A tow tractor pulls its carts by a 25 mm drop pin, held in two level jaws, one above the drawbar eye and one below. Design the jaw; both are alike, and we need 600 a year.

The pin's axis is 53 mm behind the steel back plate that carries the jaws. A 42 mm collar on the pin rests on the upper jaw. The pin's tip then stops 4 mm above the lower jaw's underside, and has a 4 mm chamfer. Four M16 bolts hold the back plate, 71 mm to either side of the pin and level with the jaws. Their sockets need 17 mm around each bolt's axis.

The pull peaks at 3.5 kN, straight back or sideways. An eye lying low can put nearly all of it on one jaw. The pin is dropped and lifted by hand many times a shift. The jaws are the rearmost thing on the tractor, at shin height where people couple carts. Indoor use.

A flat plate welded to the back plate does this job, so the jaw is cut from 20 mm S235.

The lower jaw is the worse off, since the pin's full diameter reaches only 12 mm into it: the full 3.5 kN there presses 3,500/(25 × 12) = 12 MPa on the hole. A sideways pull bends the root by 186 N·m, which is 8 MPa over the 84 mm width. Strength is not what sets the thickness; 20 mm gives the moving pin a long, lightly pressed bearing.

The hole is milled to 26 mm. The 1 mm of play lets the pin drop home in both jaws even if welding has moved them slightly. There are 20 mm of steel behind the hole.

At 84 mm wide the jaw carries the pin's 42 mm collar with room to spare, and its sides stay 12 mm clear of the bolts' sockets, which leaves room for the weld. The rear corners have a 33 mm radius, so that nobody meets a sharp corner with a shin. Left square, the upper and lower edges could still cut one, so they are rounded to a 3 mm radius along the sides and the rear. At the root they stay square for the weld.

The model, in CadQuery:

```python
"""Hitch jaw."""

import cadquery as cq

LENGTH = 1524
NOSE_Y = -433
TAIL_Y = NOSE_Y + LENGTH
PLATE = 20
REAR_PLATE_Y = 985
JAW_HALF = 42
JAW_R = 33
JAW_EDGE = 3
HITCH_Y = TAIL_Y - JAW_R


def make_hitch_jaw():
    root = REAR_PLATE_Y + PLATE - HITCH_Y
    return (
        cq.Workplane("XY", origin=(0, root, 0))
        .box(2 * JAW_HALF, JAW_R - root, PLATE, centered=(True, False, False))
        .edges("|Z and >Y")
        .fillet(JAW_R)
        # Upper and lower edges are rounded for shins, but not at the welded root
        .faces("|Z")
        .edges("not <Y")
        .fillet(JAW_EDGE)
        .faces(">Z")
        .workplane(origin=(0, 0, PLATE))
        .hole(26)
    )


result = make_hitch_jaw()
```
